- Job: the swivelling anchor of a screw that tilts a jack's saddle. The screw turns in it but must not move endways.
- It pivots in 18 mm bores in two plates, each 10 mm thick, with 21 mm between them. Nothing may stand out beyond their outer faces, 41 mm apart, because a fork passes there.
- The screw's plain 10 mm journal crosses the pivot axis at right angles, midway between the plates.
- A 20 mm thrust washer bears on each side of the trunnion, square to the screw.
- Load: about 3.4 kN along the screw, either way.
- It swings a few degrees as the saddle tilts. Greased; workshop dirt.
- 2,000 a year.

A cross-drilled round pin gives both the pivot and the screw's bearing. It is 17.9 mm in diameter and 38 mm long, so each end bears over 8.5 mm of its plate and stays 1.5 mm inside the outer face.

Washers can't seat on a round surface, so two flats, 12 mm apart, are milled over the middle 21 mm. That is the full gap between the plates and takes the 20 mm washers. The journal's hole is 10.2 mm.

The drilled middle is the weak section. As a beam over about 29.5 mm it carries 25 N m, and the metal left beside the hole sees roughly 210 MPa. That is why I choose 42CrMo4. The pin is turned, then its flats and hole are made on the mill, which keeps them square to each other. Zinc plating follows, and 0.5 mm end chamfers help it into the bores.

The model, in CadQuery:

```python
"""Tilt trunnion."""

import cadquery as cq

FIT = 0.1
CLEAR = 0.2
THIN = 6
WASHERS = {6: (6.4, 12, 1.6), 8: (8.4, 16, 1.6), 10: (10.5, 20, 2), 16: (16, 24, 3)}  # bore, outside, thickness
BOLT_GAP = 17
TILT_M, SIDE_M = 10, 8  # self-locking ISO coarse threads
TRUNNIONS = {TILT_M: (18, 12, 38), SIDE_M: (14, 10, BOLT_GAP + 2 * THIN)}  # diameter, over the flats, length


def cross_hole(d, z, x=0):
    return cq.Workplane("XZ").center(x, z).circle(d / 2).extrude(BOLT_GAP + 2 * THIN, both=True)


def flat_width(m):
    return WASHERS[m][1] + 1


m = TILT_M
threaded = False

d, flats, length = TRUNNIONS[m]
trunnion = (
    cq.Workplane("XY")
    .cylinder(length, d / 2 - FIT / 2)
    .edges("%CIRCLE")
    .chamfer(0.5)
    .cut(cross_hole(m if threaded else m + CLEAR, 0))
)
if not threaded:
    trunnion = trunnion.cut(cq.Workplane("XY").rarray(1, flats + d, 1, 2).box(d, d, flat_width(m)))

result = trunnion
```
